Design the side plate of the fork that holds a rubber track's front idler; two plates stand either side of the wheel, and a year's mowers need 800. All positions count from the idler's axle, which is 17 mm thick and clamps the plate between a bush and a washer or bolt head. Behind it, the fork's back plate is 8 mm thick, with its rear face at 112 mm, and reaches from 36 mm below the axle to 66 mm above. The track pushes the idler rearward with up to 3 kN, half on each plate. The fork slides 45 mm rearward to slacken the track, over a beam whose top lies 38 mm below the axle and begins 84 mm behind it. The beam is as wide as the fork, 112 mm, and its long edges are rounded to 9 mm. The fork's 50 mm square tube runs midway up a housing that is 52 mm square inside and whose mouth lies 218 mm behind the axle; with the track tight, 163 mm of the tube is inside.

With 1,500 N on each plate, strength is not the problem; the joint to the back plate and the room over the beam are. I laser cut the cheek from 4 mm S235 and weld it to the back plate in a jig with a dummy axle, so that both holes line up.

The 17.5 mm hole lets the axle through with 0.5 mm to spare. It bears 1,500 / (17 × 4) = 22 MPa. The plate is 65 mm high at the hole, so the metal left there sees under 8 MPa.

From there it widens to 100 mm at the rear, the full height that the beam leaves for the back plate, which gives the longest weld. The lower edge ends 34 mm below the axle, 4 mm over the beam while the fork sits level. At 36 mm, like the back plate's, it would have only 2 mm, and the tube's play lets the fork droop: at the edge's lowest corner, 90 mm behind the axle, by 1 + 128 × 2 / 163 = 2.57 mm. Under the cheek's inner face the beam's rounded edge lies 1.52 mm lower than its top, so a centred cheek would still clear it by 0.95 mm. But the same play can bring the cheek 2.57 mm inward, where the edge is only 0.33 mm lower: that cheek would then be 0.24 mm short of clearing the beam. At 34 mm it clears by 1.76 mm. The back plate, over the flat top, droops 1 + 114 × 2 / 163 = 2.4 mm at its front face, and at 36 mm rubs even when centred. So I ask its designer to raise its lower edge to 34 mm below the axle too, which leaves it 1.6 mm. The tube's underside, 33 mm below the axle, then has only 1 mm of plate under it, too little for a fillet weld: I ask for a bevel on the tube's end there, and a weld flush with the plate's edge. The nose stops 20 mm ahead of the axle, leaving 11 mm of metal before the hole.

The part in build123d (millimetres):

```python
"""Fork cheek."""

from build123d import *

AXLE_HOLE = 17.5
BEAM_T = 4
FORK_L = 112
FORK_NOSE = 20
FORK_LOW = 34  # clears the beam when the fork droops
FORK_HIGH = 66
FORK_TIP = 30


def outline(points, radius=0):
    """A closed outline with rounded corners. A third number gives a corner a radius of its own."""
    with BuildSketch() as sketch:
        turn = sum(a[0] * b[1] - a[1] * b[0] for a, b in zip(points, points[1:] + points[:1]))
        Polygon(*[p[:2] for p in points[::1 if turn > 0 else -1]], align=None)
        for p in points:
            if r := p[2] if len(p) > 2 else radius:
                fillet(sketch.vertices().sort_by_distance((*p[:2], 0))[0], r)
    return sketch.sketch


with BuildPart() as cheek:
    with BuildSketch(Plane.XZ):
        add(outline([(-FORK_NOSE, 6 - FORK_LOW, 2), (FORK_L - 22, -FORK_LOW), (FORK_L, -FORK_LOW), (FORK_L, FORK_HIGH), (FORK_L - 12, FORK_HIGH), (-FORK_NOSE, FORK_TIP, 2)]))
        Circle(AXLE_HOLE / 2, mode=Mode.SUBTRACT)
    extrude(amount=BEAM_T / 2, both=True)

result = cheek.part
```
